Inside a 3 kW induction motor, this winding carries the rotor's current and so produces the torque. It fills 28 closed slots in a steel core 120 mm long and 93.3 mm across. The slots reach from 30.5 to 45.8 mm from the axis, are 2.5 mm wide at the inner end and 4.6 mm at the outer, and are skewed by 10°. All of them must be joined at both ends. The stator's winding heads begin at a radius of 50 mm, its bore has a radius of 47 mm, and the shaft's shoulder has a radius of 19 mm. At 20 N m the rotor may fall no more than 8 % behind the field's 1,500 rpm. Production is 3,000 a year.

Copper bars could be pushed into the skewed slots from the end and brazed to rings, but at 3,000 a year casting is cheaper, so bars and end rings are poured in one piece into the hot core. A356 runs well into narrow slots, but it conducts at only 41 % of copper's standard value, which raises the slip.

I make up for part of that in the end rings. Each reaches from 26 to 46.2 mm radius and is 14 mm thick, a section of about 270 mm². The outer radius stays below the core's 46.65 mm, so the rotor slides through the stator, and it clears the winding heads by 3.8 mm. Both flanks of the rings slope by 1 mm over their thickness, so the casting leaves the die.

The estimated full-load speed is 1,410 rpm, a slip of 6 %. This is still to be tested.

CAD program (build123d, mm):

```python
"""Rotor cage. Bars and end rings, cast in the core"""

from build123d import *

CORE_L = 120
BARS = 28
SKEW = 10
END_RING = (26, 46.2, 14)
ROTOR_SLOT = (30.5, 45.8, 2.5, 4.6)


def turned(profile, arc=360):
    """A body of revolution about z from (radius, height) corners."""
    with BuildPart() as body:
        with BuildSketch(Plane.XZ):
            Polygon(*profile, align=None)
        revolve(axis=Axis.Z, revolution_arc=arc)
    return body.part


def slot_outline(inner, outer, inner_width, outer_width):
    """A round-ended slot on +x between two radii."""
    a, b = inner_width / 2, outer_width / 2
    with BuildSketch() as slot:
        with BuildLine():
            Line((inner + a, -a), (outer - b, -b))
            ThreePointArc((outer - b, -b), (outer, 0), (outer - b, b))
            Line((outer - b, b), (inner + a, a))
            ThreePointArc((inner + a, a), (inner, 0), (inner + a, -a))
        make_face()
    return slot.sketch


def rotor_bars():
    slot = slot_outline(*ROTOR_SLOT).face()
    with BuildPart() as bar:
        loft([slot, Pos(0, 0, CORE_L) * Rot(0, 0, SKEW) * slot], ruled=True)
    return [Rot(0, 0, 360 * k / BARS) * bar.part for k in range(BARS)]


def end_rings():
    inner, outer, thick = END_RING
    return [turned([(inner, face), (outer, face), (outer - 1, face + way * thick), (inner + 1, face + way * thick)]) for face, way in ((0, -1), (CORE_L, 1))]


with BuildPart() as cage:
    add(rotor_bars())
    add(end_rings())

result = cage.part
```
